- Side flange of a winch drum. It guides the strap and passes torque from a ring gear to the hub.
- Datum: the drum's axis, and the plane of the gear's back face. The strap lies behind that plane.
- Gear: bore 58 mm, held by four 1/4 inch rivets at 38.5 mm radius. Their heads on the strap side are 9.5 mm across and 1.5 mm high.
- Hub: a 19 mm end, with a 22.2 mm shoulder 4.5 mm behind the plane.
- Pinion: tip radius 15.4 mm, its axis at 63 mm, with its end face in the datum plane. Behind it runs a 15.9 mm sleeve on the same axis.
- An M6 strap bolt at 16.9 mm radius, 43 degrees from a rivet. Its nut and end stand 9.3 mm off this part, and a wall lies 9.3 mm in front of the plane.
- The strap winds up to 51 mm radius.
- Torque 118 N m. Salt water. 60,000 a year.

The neighbours need room in three places, so 2.66 mm S355 is pressed into a shallow dish.

- **Centre:** it sinks 1.8 mm toward the strap. This leaves the strap bolt's end about 1.8 mm from the wall.
- **Ring under the gear:** it lies 1.8 mm back from the strap, so the 1.5 mm rivet heads do not scrape it.
- **Rim:** the pinion reaches in to 63 − 15.4 = 47.6 mm radius, over the flange's edge. From 45 mm outward the rim steps back 1.5 mm and clears its face.

The diameter is 105 mm. That covers the last turn of strap at 51 mm, and stays 2.5 mm off the sleeve. The steps slope at 30 degrees with rounded corners, which the sheet draws easily.

The bore and rivet holes are pierced, and the strap bolt's hole is drilled. The flange is welded to the hub and plated with it.

CAD program (CadQuery, mm):

```python
"""Gear flange."""

from math import cos, radians, sin, tan
import cadquery as cq


def polar(radius, angle, centre=(0, 0)):
    return centre[0] + radius * cos(radians(angle)), centre[1] + radius * sin(radians(angle))


FLANGE_T, FLANGE_D, DISH_D, DISH_H, DISH_SLOPE, DISH_R = 2.66, 105, 50, 1.8, 30, 4
RIM_FROM, RIM_H = 45.2, 1.5  # the rim steps back from the teeth, clear of the pinion
HUB_HOLE = 19.2
RIVETS = 4
RIVET_R = 38.5
RIVET_HOLE = 6.7
STRAP_BOLT_R, STRAP_BOLT_ANGLE, STRAP_HOLE = 16.9, -43, 6.4
RIVET_PLACES = [polar(RIVET_R, 360 * k / RIVETS) for k in range(RIVETS)]
STRAP_BOLT = polar(STRAP_BOLT_R, STRAP_BOLT_ANGLE)


def rounded(corners):
    """A face whose corners each have their own radius."""
    points = [c[:2] for c in corners]
    sketch = cq.Sketch().polygon(points + points[:1])
    for x, y, radius in corners:
        if radius:
            sketch.reset().vertices(cq.selectors.NearestToPointSelector((x, y, 0))).fillet(radius)
    return sketch.reset()


def turned(corners):
    """A solid of revolution about z from (radius, z, corner radius)."""
    return cq.Workplane("XZ").placeSketch(rounded(corners)).revolve(360, (0, 0, 0), (0, 1, 0))


def dish(rim, below=0):
    """Half section of the gear flange's face toward the gear, or of the face that lies so far below it."""
    slope, lean = tan(radians(DISH_SLOPE)), below * tan(radians(DISH_SLOPE / 2))
    foot, edge, hollow, crown = DISH_D / 2 + lean, RIM_FROM - lean, DISH_R + below, DISH_R + FLANGE_T - below
    return [(0, -DISH_H - below, 0), (foot, -DISH_H - below, hollow), (foot + DISH_H / slope, -below, crown),
            (edge, -below, crown), (edge + RIM_H / slope, -RIM_H - below, hollow), (rim, -RIM_H - below, 0)]


result = (
    turned(dish(FLANGE_D / 2) + dish(FLANGE_D / 2, FLANGE_T)[::-1])
    .copyWorkplane(cq.Workplane("XY"))
    .pushPoints([(0, 0)])
    .hole(HUB_HOLE)
    .pushPoints([STRAP_BOLT])
    .hole(STRAP_HOLE)
    .pushPoints(RIVET_PLACES)
    .hole(RIVET_HOLE)
)
```
